We need the plate that closes the back of a servo motor, holds the shaft's floating bearing and carries encoder and cover. Zero is its joint with the housing, rearwards positive; the rear face is at 10.5.

The housing has a 121 mm bore and a cross-shaped outline, 129 mm over arms 82 mm wide. Four M5 socket screws sit on a 136 mm circle, the first 31° clockwise from the top seen from behind. O-ring cord is 1.5 mm. The bearing, 20 x 47 x 14, lies from -8.7 to 5.3 and must slide; a wave washer 2.2 mm high pushes it forward with 220 N. It carries 261 N across. A 14 mm shaft neck passes through.

On the rear face, the cover has an 80 mm register bore 4.5 mm deep and four M4 screws on a 98 mm circle at 45°. The encoder's spring, 71 mm across, takes two M3 screws on a 61 mm circle, left and right. Windings fill the ring from 78 to 110 mm, up to -4. It must seal against oil mist. Yearly need: 10,000.

A bearing seat, a register and ten screw places on one thin plate suit a pressure die casting, in A380, with the fits turned.

The bearing needs more depth than the plate has, so a 56 mm boss reaches 9.5 mm forward, inside the windings. Its seat is 47.02 mm, which lets the ring slide, and its floor at 7.5 backs the wave washer. The hole behind is 16 mm, clear of the neck.

Around the boss the plate thins to a 4.5 mm web. Four ribs tie the boss to the spigot and carry the bosses of the cover's screws. All M3 and M4 holes are blind, so no oil gets past a thread. The arms are cored from behind to a 3.5 mm skin.

A ring 79.9 mm outside and 3.5 mm high centres the cover; its 73 mm bore leaves room for the encoder's spring. The M5 heads sink 7 mm, with 3.5 mm of metal under them.

The part in build123d (millimetres):

```python
"""Rear shield."""

import math
from build123d import *

FRAME = 130
STOCK = 0.6  # on the turned faces
LEAD_IN = 0.5
DRAFT = 1.5
LIGHT_DRAFT = 1
CORE_DRAFT = 3
PIN_DRAFT = 2
CAST_FILLET = 1
EDGE_BREAK = 0.4
SHIELD_FILLET = 1.5
PITCH = {3: 0.5, 4: 0.7, 5: 0.8, 6: 1}
CLEARANCE = {3: 3.4, 4: 4.5, 5: 5.5}
DRILL_POINT = 118
SHIELD_SCREW_CIRCLE, SHIELD_SCREW_ANGLE = 136, 59
SPIGOT_H, SPIGOT_WALL, SPIGOT_PLAY = 5, 2.8, 0.04
O_GROOVE_AT, O_GROOVE_W, O_GROOVE_DEPTH = 1.5, 2, 1.2
INNER_RIB, RIM_WALL, RING_D, SOLID_FLAT, POCKET_CORNER = 3.5, 2.2, 122, 22, 1  # the arms are cored from behind
SINK_BOSS_D = 14.6
REAR_REGISTER = 121
REAR_T = 10.5
REAR_ARM = 84
REAR_CORNER = 1.5
REAR_WEB, ARM_POCKET_FLOOR = 4.5, 3.5
REAR_SINK_D, REAR_SINK = 9.5, 7
REAR_BEARING = (20, 47, 14)  # 6204, the floating bearing
REAR_SEAT_D, REAR_SEAT_FLOOR = REAR_BEARING[1] + 0.02, 7.5  # G7, so that the ring slides
REAR_BOSS_D, REAR_BOSS_H = 56, 9.5
REAR_SHAFT_HOLE = 16
COVER_REGISTER, REGISTER_PLAY, REGISTER_ID, REGISTER_H = 80, 0.1, 73, 3.5
COVER_SCREW_CIRCLE, COVER_THREAD, COVER_DRILL = 98, 7.4, 8.6
WING_SCREW_CIRCLE, WING_THREAD, WING_DRILL = 61, 6.5, 8.5
SCREW_BOSS_D = {3: 7, 4: 9}


def polar(r, angle):
    return r * math.cos(math.radians(angle)), r * math.sin(math.radians(angle))


def lean(height, angle=DRAFT):
    return height * math.tan(math.radians(angle))


def outline(points, plane=Plane.XY):
    """A face through corners (u, v) or (u, v, radius)."""
    with BuildSketch(plane) as face:
        Polygon(*[p[:2] for p in points], align=None)
        for u, v, radius in (p for p in points if len(p) > 2):
            fillet(face.vertices().sort_by_distance((u, v, 0))[0], radius)
    return face.sketch


def half_section(points):
    """Corners (r, z), to be revolved about z."""
    return outline(points, Plane.XZ)


def tapped_hole(size, thread, drilled):
    """The room of a blind tapped hole, from z = 0 down."""
    r, core = size / 2, (size - PITCH[size]) / 2
    with BuildPart() as room:
        revolve(half_section([(0, 0), (r, 0), (r, -thread), (core, -thread), (core, -drilled), (0, -drilled - lean(core, 90 - DRILL_POINT / 2))]), Axis.Z)
    return room.part


def core_pin(d, start, end):
    """The room that a drafted pin of the die leaves, d across at its root."""
    tip = d / 2 - lean(abs(end - start), PIN_DRAFT)
    with BuildPart() as room:
        revolve(half_section([(0, start), (d / 2, start), (tip, end), (0, end)]), Axis.Z)
    return room.part


def corner_pockets(rim, bosses, ribs, depth):
    """The room between a shield's rim and its round middle, less bosses (across, centre) and ribs (from, to), from z = 0 down."""
    with BuildPart() as room:
        with BuildSketch() as mouths:
            add(rim)
            Circle(RING_D / 2, mode=Mode.SUBTRACT)
            with PolarLocations(0, 2, 0, 180):
                Rectangle(FRAME, SOLID_FLAT, mode=Mode.SUBTRACT)
            for d, centre in bosses:
                with Locations(centre):
                    Circle(d / 2, mode=Mode.SUBTRACT)
            for start, end in ribs:
                SlotArc(Edge.make_line(start, end), INNER_RIB, mode=Mode.SUBTRACT)
            fillet(mouths.vertices(), POCKET_CORNER)
        extrude(amount=-depth, taper=PIN_DRAFT)
        fillet(room.edges().group_by(Axis.Z)[0], POCKET_CORNER / 2)
    return room.part


def post(d, height):
    """A drafted boss from z = 0 up, d across at its top."""
    with BuildPart() as boss:
        revolve(half_section([(0, 0), (d / 2 + lean(height, PIN_DRAFT), 0), (d / 2, height), (0, height)]), Axis.Z)
    return boss.part


def spokes(inner, outer, height, turn):
    """Four drafted ribs from z = 0 up."""
    with BuildPart() as ribs:
        with BuildSketch():
            with PolarLocations((inner + outer) / 2, 4, turn):
                Rectangle(outer - inner, INNER_RIB + 2 * lean(height, PIN_DRAFT))
        extrude(amount=height, taper=PIN_DRAFT)
    return ribs.part


def rim_at(piece, z):
    """The outer edges of the widest flat face at a height."""
    faces = piece.faces().filter_by(Plane.XY).filter_by_position(Axis.Z, z - 0.01, z + 0.01)
    return max(faces, key=lambda face: face.bounding_box().diagonal).outer_wire().edges()


def around(circle, count, start):
    return [polar(circle / 2, start + k * 360 / count) for k in range(count)]


SHIELD_SCREWS = around(SHIELD_SCREW_CIRCLE, 4, SHIELD_SCREW_ANGLE)
COVER_SCREWS = around(COVER_SCREW_CIRCLE, 4, 45)
WING_SCREWS = around(WING_SCREW_CIRCLE, 2, 0)
UNDERSIDE = (180, 0, 0)


def spigot_profile(register, face, way):
    """Corners (r, z) of a shield's spigot with its O-ring groove, from the joint face outward."""
    r, floor = (register - SPIGOT_PLAY) / 2, register / 2 - O_GROOVE_DEPTH
    steps = [(r, 0), (r, O_GROOVE_AT), (floor, O_GROOVE_AT), (floor, O_GROOVE_AT + O_GROOVE_W), (r, O_GROOVE_AT + O_GROOVE_W), (r, SPIGOT_H - LEAD_IN), (r - LEAD_IN, SPIGOT_H)]
    return [(radius, face + way * z) for radius, z in steps]


def rear_outline():
    """At the die's parting."""
    with BuildSketch() as plate:
        RectangleRounded(FRAME, REAR_ARM, REAR_CORNER)
        RectangleRounded(REAR_ARM, FRAME, REAR_CORNER)
        Circle(FRAME / 2 - 0.2)
        fillet([v for v in plate.vertices() if abs(math.hypot(v.X, v.Y) - FRAME / 2) < 0.5], CAST_FILLET)
    return plate.sketch


def rear_shield_casting():
    spigot, inside, boss = REAR_REGISTER / 2 + STOCK, REAR_REGISTER / 2 - SPIGOT_WALL, REAR_BOSS_D / 2
    seat, hole, web, back = REAR_BEARING[1] / 2 - STOCK, REAR_SHAFT_HOLE / 2, REAR_T - REAR_WEB, REAR_T + STOCK
    register, top, rim = COVER_REGISTER / 2 + STOCK, REAR_T + REGISTER_H, RIM_WALL + lean(REAR_T, LIGHT_DRAFT)
    with BuildPart() as casting:
        with BuildSketch(Plane.XY.offset(-STOCK)):
            add(rear_outline())
        extrude(amount=REAR_T + 2 * STOCK, taper=LIGHT_DRAFT)
        # spigot and bearing boss, and the room between them
        revolve(half_section([(0, 0), (spigot + lean(SPIGOT_H), 0), (spigot, -SPIGOT_H), (0, -SPIGOT_H)]), Axis.Z)
        revolve(half_section([(0, 0), (boss + 2, 0), (boss + 2, -REAR_BOSS_H), (0, -REAR_BOSS_H)]), Axis.Z)
        revolve(half_section([
            (boss, -REAR_BOSS_H), (boss + lean(REAR_BOSS_H + web), web, SHIELD_FILLET), (inside - lean(SPIGOT_H + web, CORE_DRAFT), web, SHIELD_FILLET),
            (inside, -SPIGOT_H), (inside, -REAR_BOSS_H)]), Axis.Z, mode=Mode.SUBTRACT)
        # four ribs with the bosses of the cover's screws; two bosses for the encoder's
        with Locations(Location((0, 0, web + 1), UNDERSIDE)):
            add(spokes(boss - 1, inside + 1, web, 45))
            with Locations(*COVER_SCREWS):
                add(post(SCREW_BOSS_D[4], web + 1.5))
            with Locations(*WING_SCREWS):
                add(post(SCREW_BOSS_D[3], web + 1.5))
        # register for the cover
        revolve(half_section([(REGISTER_ID / 2 - STOCK - lean(REGISTER_H, CORE_DRAFT), REAR_T), (register + lean(REGISTER_H), REAR_T), (register, top), (REGISTER_ID / 2 - STOCK, top)]), Axis.Z)
        # bearing seat, arms and holes are cored
        revolve(half_section([
            (0, -REAR_BOSS_H), (seat, -REAR_BOSS_H), (seat - lean(REAR_BOSS_H + REAR_SEAT_FLOOR), REAR_SEAT_FLOOR - STOCK), (hole - STOCK, REAR_SEAT_FLOOR - STOCK),
            (hole - STOCK - lean(4, CORE_DRAFT), back), (0, back)]), Axis.Z, mode=Mode.SUBTRACT)
        with BuildSketch(mode=Mode.PRIVATE) as arms:
            with PolarLocations(0, 2, 0, 180):
                Rectangle(FRAME - 2 * rim, REAR_ARM - 2 * rim)
        with Locations((0, 0, back)):
            add(corner_pockets(arms.sketch, [(SINK_BOSS_D, p) for p in SHIELD_SCREWS], [], back - ARM_POCKET_FLOOR), mode=Mode.SUBTRACT)
        with Locations(*SHIELD_SCREWS):
            add(core_pin(REAR_SINK_D - STOCK, back, back - REAR_SINK), mode=Mode.SUBTRACT)
    return casting.part


seat, hole, top = REAR_SEAT_D / 2, REAR_SHAFT_HOLE / 2, REAR_T + REGISTER_H
register = (COVER_REGISTER - REGISTER_PLAY) / 2
with BuildPart() as shield:
    add(rear_shield_casting())
    # joint face and spigot; faces for cover and encoder; bearing seat
    revolve(half_section([(FRAME, 0), *spigot_profile(REAR_REGISTER, 0, -1), (FRAME, -SPIGOT_H)]), Axis.Z, mode=Mode.SUBTRACT)
    revolve(half_section([(FRAME, REAR_T), (register, REAR_T), (register, top - LEAD_IN), (register - LEAD_IN, top), (FRAME, top)]), Axis.Z, mode=Mode.SUBTRACT)
    revolve(half_section([
        (0, -REAR_BOSS_H), (seat + LEAD_IN, -REAR_BOSS_H), (seat, LEAD_IN - REAR_BOSS_H), (seat, REAR_SEAT_FLOOR), (hole, REAR_SEAT_FLOOR), (hole, REAR_T),
        (REGISTER_ID / 2, REAR_T), (REGISTER_ID / 2, top), (0, top)]), Axis.Z, mode=Mode.SUBTRACT)
    chamfer(rim_at(shield, REAR_T), EDGE_BREAK)
    with Locations(*[(*p, REAR_T) for p in SHIELD_SCREWS]):
        CounterBoreHole(CLEARANCE[5] / 2, REAR_SINK_D / 2, REAR_SINK)
    with Locations(*[(*p, REAR_T) for p in COVER_SCREWS]):
        add(tapped_hole(4, COVER_THREAD, COVER_DRILL), mode=Mode.SUBTRACT)
    with Locations(*[(*p, REAR_T) for p in WING_SCREWS]):
        add(tapped_hole(3, WING_THREAD, WING_DRILL), mode=Mode.SUBTRACT)

result = shield.part
```
